A powered glove's two back packs are joined by two hinges that follow the wearer's back from −5 to 25 degrees, and this is the half on the lower pack, which weighs about 290 g; we need 100 a year. Measured from the hinge axis, the pack's flat underside lies 1 mm toward the wearer, with two M3 studs 19 mm down, 10 mm apart and standing 6 mm out, whose nuts are 2.4 mm high and must not touch the back. The other half is a fork 20 mm wide with two cheeks 5 mm thick and 4.5 mm in radius, which grip a 3 mm pin; its plate also begins 1 mm from the axis on the wearer's side, and its end face leans back 12.5 degrees, to meet this piece at the end of the range. Between the cheeks that plate is cut back to 4.8 mm radius round the axis. Both packs begin 9 mm from the axis.

The load is light, about 1.5 N a hinge at rest, but the shape has stops at both ends of the range. Laser-sintered PA12 gives them in one piece; only the bore is drilled, to 3.1 mm, so that it turns on the 3 mm pin.

The knuckle is 9.4 mm long between cheeks 10 mm apart, 0.3 mm of play a side, and the plate is cut back to 4.8 mm radius round the cheeks.

At 25 degrees the plate's end, also leaning 12.5 degrees, meets the fork's face to face. At −5 degrees a nose 3 mm thick, reaching 7.5 mm from the axis, lands on the fork's plate. So the stops bear on broad nylon faces, but the pin takes the same force back, and at the nose the pack's weight on top of it. With the pack held out level, its middle is 66 mm from the axis and the stop about 6 mm: 1.5 × 66 / 6 = 16.5 N a hinge at the stop and up to 16.5 + 1.5 = 18 N at the pin, or 0.6 MPa in the knuckle's bore, which nylon bears easily.

The plate is 20 mm wide and 6.5 mm thick. A groove 9 mm wide leaves 3.3 mm under the nuts. They end 5.7 mm from the pack and the studs at 6 mm, so both stay below the surface that faces the wearer.

CAD program (CadQuery, mm):

```python
"""Hinge tongue. The origin is on the hinge's axis, midway along it: x along the axis, y up toward the fork's pack, z away from the wearer."""

import math
import cadquery as cq

SIDES = (-1, 1)  # the two ends of the knuckle
M3_CLEAR = 3.4
FOOT = 6.5
NUT_SEAT = 3.3
SOCKET_D = 9
DRIVE_PACK_W = 79
FRAME_L = 171
BOX_L = 114
PACK_GAP = 18
BOX_AT = (FRAME_L / 2, -(DRIVE_PACK_W + BOX_L) / 2 - PACK_GAP)
LINK_W = 20
LINK_STUD = 5
LINK_END = 7.5
LINK_ENDS = (-28, BOX_AT[1] + 47)  # y of the studs under the upper and the lower pack, from the upper pack's middle
HINGE_Y, HINGE_Z, HINGE_RANGE = -(DRIVE_PACK_W + PACK_GAP) / 2, 1, (-5, 25)  # a positive angle follows a rounded back
KNUCKLE_R = 4.5
KNUCKLE_W = 5
KNUCKLE_PLAY = 0.3
HINGE_BORE = 3.1
HINGE_NOSE = (7.5, 3)


def leaf_plate(studs_y):
    """The plate of a hinge leaf, about the hinge's axis. The slanted ends of two plates meet at the end of the range."""
    way, lean = round(math.copysign(1, studs_y)), math.tan(math.radians(HINGE_RANGE[1] / 2))
    top, bottom, end = -HINGE_Z, -HINGE_Z - FOOT, studs_y + way * LINK_END
    plate = (
        cq.Workplane("YZ")
        .polyline([(-way * lean * top, top), (-way * lean * bottom, bottom), (end, bottom), (end, top)])
        .close()
        .extrude(LINK_W / 2, both=True)
        .edges("|Z")
        .fillet(2)
    )
    # the nuts lie sunk, clear of the wearer's back
    socket = cq.Workplane("XY", origin=(0, studs_y, top - NUT_SEAT - FOOT)).box(
        LINK_W, SOCKET_D, FOOT, centered=(True, True, False)
    )
    return (
        plate.cut(socket)
        .copyWorkplane(cq.Workplane("XY", origin=(0, studs_y, top)))
        .rarray(2 * LINK_STUD, 1, 2, 1)
        .hole(M3_CLEAR)
    )


tongue = leaf_plate(LINK_ENDS[1] - HINGE_Y)
for side in SIDES:
    tongue = tongue.cut(
        cq.Workplane("YZ", origin=(side * LINK_W / 2, 0, 0))
        .circle(KNUCKLE_R + KNUCKLE_PLAY)
        .extrude(KNUCKLE_W + KNUCKLE_PLAY, both=True)
    )

half_w = LINK_W / 2 - KNUCKLE_W - KNUCKLE_PLAY
knuckle = cq.Workplane("YZ").circle(KNUCKLE_R).extrude(half_w, both=True)
nose = (  # the nose lands on the fork at the other end of the range
    cq.Workplane("YZ")
    .transformed(rotate=(0, 0, -HINGE_RANGE[0]))
    .moveTo(HINGE_NOSE[0] / 2, HINGE_NOSE[1] / 2 - HINGE_Z)
    .rect(*HINGE_NOSE)
    .extrude(half_w, both=True)
)
bore = cq.Workplane("YZ").circle(HINGE_BORE / 2).extrude(LINK_W, both=True)

result = tongue.union(knuckle.union(nose)).cut(bore)
```
